The fork frame of our truck hangs on the carriage by hooks at the top and slides 50 mm to either side. I need a catch at the bottom that stops it from swinging out or lifting off. Fitters must be able to take it off to remove the frame. 200 a year.

Datum: y from the carriage bar's front face towards the forks, z from the top of the frame's lower bar. The carriage bar fills y 0 to 40, with its top at z -2. The frame's bar fills y 50 to 80 and has two M10 threads at y 65, 38 mm either side of the middle. A lug on the carriage, 50 mm wide, comes down at y -10 to 15 and ends at z 12, in line with that middle when the frame is centred.

If the forks land on an obstacle, the carriage presses down through the lug with up to 2 kN.

One angle does both jobs. Its long leg is screwed on top of the frame's bar and reaches over the carriage bar, and its short leg hangs down in front. It is sawn from 100 x 50 x 10 mm S235 angle, its long leg trimmed to 90 mm, its root milled out to a radius of 2 mm at most, and drilled in a jig. As rolled, the root's radius of about 8 mm would bite 1 mm into the carriage bar's top edge.

The short leg stands 1 mm in front of the carriage bar and overlaps it by 38 mm, so the frame can't swing out. The long leg's top is 2 mm under the lug, so the frame can't rise off its hooks. Both gaps let it slide freely.

The length follows from the side shift. The angle moves 50 mm either way under a 50 mm lug, so at 100 mm long it still overlaps by 25 mm at both ends.

Under 2 kN the long leg bends at the edge of the frame's bar, 47.5 mm from the lug's middle: 2000 × 47.5 / (100 × 10² / 6) = 57 MPa with the frame centred. Fully shifted, the lug bears on only the last 25 mm. Even if that width alone carried the load, it would be 2000 × 47.5 / (25 × 10² / 6) = 228 MPa, just under the 235 MPa at which S235 yields. Two M10 screws release it.

The model, in CadQuery:

```python
"""Keeper. The origin is the outer corner of its two legs, midway along: y -11, z 10 from the brief's datum."""

import cadquery as cq

LENGTH = 2565
CLEAR = {3: 3.4, 4: 4.5, 5: 5.5, 6: 6.6, 8: 9, 10: 11, 12: 13.5, 16: 17.5, 20: 22}
LOWER_BAR_Y = 1360
FORK_LENGTH = 1085
FORK_T = 40
FORK_FACE = LENGTH - FORK_LENGTH
FORK_BACK = FORK_FACE - FORK_T
HOOK_PLAY = 1
KEEPER, KEEPER_SCREWS = (90, 50, 10, 100), [(-38, -15), (38, -15)]  # angle: legs, wall, length; it reaches over the lower carriage bar and under the carriage's lug

reach, drop, wall, length = KEEPER
keeper = (
    cq.Workplane("YZ")
    .polyline([(0, 0), (reach, 0), (reach, -wall), (wall, -wall), (wall, -drop), (0, -drop)])
    .close()
    .extrude(length / 2, both=True)
    .copyWorkplane(cq.Workplane("XY", origin=(0, FORK_BACK - LOWER_BAR_Y + wall + HOOK_PLAY, 0)))
    .pushPoints(KEEPER_SCREWS)
    .circle(CLEAR[10] / 2)
    .cutBlind(-wall)
)

result = keeper
```
